- Upper half of a hollow float-like foot that slides over paddy mud and keeps a robot from pitching.
- The lower half is half of a 200 mm sphere, of 1.21 mm stainless 304, with a flat rim 206 mm across at the equator. The joint has to be watertight.
- A 46 mm stainless tube stands on the lower pole, runs up the axis and leaves through this part. It carries the main load, 660 N upward; this half steadies it against 330 N of side drag.
- Crop rows limit the foot to 108 mm from its axis.
- It slides in any direction, so nothing may dig in or hold weeds.
- Abrasive mud and water.
- Needed: 40 a year.

Smooth in every direction means a half sphere, and 40 a year means spinning: a mandrel is cheap, and the sheet needs no press tool. I use 1.21 mm stainless 304 to match the lower half and the tube for welding.

- The sphere is 200 mm across. At the equator the sheet turns out to a narrow lip, 103 mm from the axis. It gives the weld two flat edges to melt together, and stays 5 mm inside the limit.
- The lip's corner is rounded to 2.5 mm on the mandrel's side.
- The pole is flat over 50 mm, so the tube meets the sheet squarely.
- A 46.2 mm hole there passes the 46 mm tube with 0.1 mm a side, close enough to weld. It is cut after spinning, because the flat leaves a ring under 2 mm wide round it, too narrow to clamp the blank by. A 10 mm pilot hole in the waste locates the blank.

The part in build123d (millimetres):

```python
"""Ball top, drawn upside down: the pole's inside lies on z = 0, and the half opens upward."""

import math
from build123d import *

THIN = 1.21
BALL_D, BALL_LIP, BALL_LIP_R = 200, 3, 2.5
BALL_FLAT = 50
BALL_HALF = math.sqrt(BALL_D**2 - BALL_FLAT**2) / 2
NECK_HOLE = 46.2


def ball_inside():
    """The face that lies on the spinning mandrel: flat pole, sphere and a narrow welding lip."""
    r, rim = BALL_D / 2 - THIN, BALL_HALF - THIN
    with BuildLine() as line:
        pole = Line((0, 0), (math.sqrt(r**2 - rim**2), 0))
        RadiusArc(pole @ 1, (r, rim), -r)
        Line((r, rim), (BALL_D / 2 + BALL_LIP, rim))
        fillet(line.vertices().sort_by_distance((r, rim))[0], BALL_LIP_R)
    return line.wire()


hole = NECK_HOLE

inside = ball_inside()
with BuildPart() as half:
    with BuildSketch(Plane.XZ):
        with BuildLine():
            add(inside)
            offset(amount=THIN, side=Side.RIGHT)
        make_face()
    revolve(axis=Axis.Z)
    Cylinder(hole / 2, 4 * THIN, mode=Mode.SUBTRACT)

result = half.part
```
